Where a robot's harness leaves its base, this box turns the lines from level to upright and carries the power socket. It stands on a vertical panel around a 41 × 50 mm window; from the window's centre, M4 screws come through the panel at ±18 mm across and ±30 mm up and down. A conduit fitting, M32 × 1.5 with 9 mm of thread and a 41 mm collar, stands upright on top, its axis 24 mm from the panel. The power socket faces rearward: a 31 mm square flange, a 22 mm body reaching 17 mm in, and four M3 screws on 24.6 mm square. Its flange must touch earthed metal, and the box needs an M4 earth screw of its own inside. Indoors, with the pull of a moving conduit; 400 are made a year.

The conduit keeps tugging at its thread and the box must conduct, so I mill it from a 6061 block, 48 × 70 × 46 mm. A casting would still need most of the same machining.

The room repeats the window, 41 × 50 mm, and is 41 deep, with R6.5 corners that a long cutter can reach. This leaves 10 mm at top and bottom. The top takes the fitting's full 9 mm of thread, and both take the M4 panel screws, 9 mm deep. The side walls carry nothing and are 3.5 mm.

The 5 mm rear wall has a 23 mm hole and four M3 threads for the socket, set 6 mm to the side and 8 mm below the middle, where its flange still lies wholly on the flat. The earth thread goes through the floor under the conduit's hole, so a driver reaches it from above before the fitting is in. Paint is kept off the room and the socket's seat.

CAD program (build123d, mm):

```python
"""Conduit box. Its open side is z = 0, and y points up the conduit."""

from types import SimpleNamespace as Sizes
from build123d import *

PITCH = {3: 0.5, 4: 0.7, 5: 0.8, 6: 1.0, 8: 1.25}
BASE_REAR = 96
RECESS_DEPTH = 4
PLATE_T = 3
PANEL_X = BASE_REAR - RECESS_DEPTH + PLATE_T
CONDUIT_X = 119
BOX_L, BOX_W, BOX_Z, BOX_H, BOX_R, BOX_EDGE = 46, 48, 5, 70, 4, 2
BOX_ROOM_W, BOX_ROOM_H, BOX_ROOM_L, BOX_ROOM_R = 41, 50, 41, 6.5
BOX_MID = BOX_Z + BOX_H / 2
BOX_SCREWS, BOX_THREAD = [(y, z) for y in (-18, 18) for z in (-30, 30)], 9
POWER_AT = (-6, 32)
POWER = Sizes(d=25.4, out=15, flange=31, flange_t=3, screws=24.6, back=22, inside=17, hole=23, pins=3.9)  # bayonet connector, shell 16
BOX_EARTH_Y = 9  # the box's own earth screw stands in its floor, under the conduit's hole
FITTING_THREAD = 32
HANGING = (Align.CENTER, Align.CENTER, Align.MAX)


def on(plane, points):
    """Places on a face, for holes that go into it."""
    return Locations(*[plane * Pos(*p) for p in points])


def top(z):
    return Plane.XY.offset(z)


def under(z):
    """A face that looks down; its x and y are the piece's y and x."""
    return Plane((0, 0, z), x_dir=(0, 1, 0), z_dir=(0, 0, -1))


def below(z, points):
    return on(under(z), [(y, x) for x, y in points])


def tapped(d, depth):
    """A blind thread, with its core hole two pitches deeper."""
    Cylinder(d / 2, depth, align=HANGING, mode=Mode.SUBTRACT)
    Cylinder((d - PITCH[d]) / 2, depth + 2 * PITCH[d], align=HANGING, mode=Mode.SUBTRACT)


def bore(d, depth):
    Cylinder(d / 2, depth, align=HANGING, mode=Mode.SUBTRACT)


POWER_ON_BOX = (POWER_AT[0], POWER_AT[1] - BOX_MID)
BOX_EARTH = Plane((BOX_EARTH_Y, -BOX_ROOM_H / 2, CONDUIT_X - PANEL_X), x_dir=(0, 0, -1), z_dir=(0, 1, 0))
POWER_SCREWS = [(a * POWER.screws / 2, b * POWER.screws / 2) for a in (-1, 1) for b in (-1, 1)]

with BuildPart() as box:
    with BuildSketch():
        RectangleRounded(BOX_W, BOX_H, BOX_R)
    extrude(amount=BOX_L)
    chamfer(box.edges().group_by(Axis.Z)[-1], BOX_EDGE)
    with BuildSketch():
        RectangleRounded(BOX_ROOM_W, BOX_ROOM_H, BOX_ROOM_R)
    extrude(amount=BOX_ROOM_L, mode=Mode.SUBTRACT)
    with below(0, BOX_SCREWS):
        tapped(4, BOX_THREAD)
    with Locations(Plane((0, BOX_H / 2, CONDUIT_X - PANEL_X), z_dir=(0, 1, 0))):  # M32 x 1.5
        bore(FITTING_THREAD, BOX_H / 2)
    with Locations(BOX_EARTH):  # M4; the room and the receptacle's seat are left bare
        bore(4, (BOX_H - BOX_ROOM_H) / 2)
    with on(top(BOX_L), [POWER_ON_BOX]):
        bore(POWER.hole, BOX_L - BOX_ROOM_L)
        with Locations(*POWER_SCREWS):  # M3
            bore(3, BOX_L - BOX_ROOM_L)

result = box.part
```
